Line and neutral enter our outdoor adapter through two equal pins, which plug into a blue 16 A, 230 V CEE coupler. Please design that pin. Datum is the inner face of the plug's plastic floor, on the pin's axis.

- Floor: 3 mm thick, with a 5.9 mm hole.
- Coupler side: 5 mm round, to IEC 60309-2. The earth pin's tip is 40 mm from the datum and has to make contact first.
- Inner side: a plastic tower with a 7.9 mm bore, open on one side by 6.2 mm for a screwdriver. A cover closes it 8 mm from the datum, bearing on a ring from 5.2 to 7.8 mm across.
- Wire: 2.5 mm² in a 2.5 mm ferrule, coming through the cover along the axis. An M3 x 6 screw in the tower's opening clamps it.

One pin may have to take 150 N alone, pushed or pulled. Its terminal may rise 45 K. Yearly need: 200,000.

Pulled or pushed, the pin must stay put under 150 N without relying on its press fit. An 8 mm tail behind a 6 mm seat gives a shoulder of 22 mm² on the floor, so a pull presses the plastic with 150 / 22 = 7 MPa. A push goes from the tail's end into the cover, over nearly the same area.

The seat is knurled and pressed into the 5.9 mm hole. That stops the pin turning, so its screw hole keeps facing the tower's opening.

The front is 5 mm across, as the coupler asks, and carries 16 / 19.6 = 0.8 A/mm². It ends 39 mm from the datum, 1 mm short of the earth pin, so earth makes first. The tip is rounded by 1.5 mm to find its sleeve.

A 3.2 mm bore in the tail takes the ferrule. The wall beside it is 2.4 mm, or almost five turns of M3.

All of it is round apart from the cross hole, so it is turned from free-cutting brass bar, then cross-drilled and tapped.

CAD program (OpenSCAD, mm):

```openscad
// Live pin.

$fn = 96;

WIRE_HOLE = 3.2;
M3 = 3;
PLUG_FLOOR = -67.5;
PIN_SEAT = -64.5;
TAIL_L = 8;
TAIL_SCREW = 3.5;

// A CEE pin, its shoulder on z = 0: round tip, knurled seat, bored tail with a tapped cross hole.
module contact_pin(d, length, knurl, tail) {
    seat = PLUG_FLOOR - PIN_SEAT;
    bore = WIRE_HOLE / 2;
    tip_r = d * 0.3;

    difference() {
        rotate_extrude()
            polygon(concat(
                [[0, seat - length]],
                [for (a = [-90 : 3.75 : 0])
                    [d / 2 - tip_r + tip_r * cos(a), seat - length + tip_r + tip_r * sin(a)]],
                [
                    [d / 2, seat],
                    [knurl / 2, seat + 0.8],
                    [knurl / 2, 0],
                    [tail / 2, 0],
                    [tail / 2, TAIL_L - 0.3],
                    [tail / 2 - 0.3, TAIL_L],
                    [bore + 0.5, TAIL_L],
                    [bore, TAIL_L - 0.5],
                    [bore, 0.45],
                    [0, -0.5]
                ]
            ));

        translate([0, 0, TAIL_SCREW])
            rotate([0, 90, 0])
                cylinder(r = M3 / 2, h = tail);
    }
}

contact_pin(d = 5, length = 36, knurl = 6, tail = 8);
```
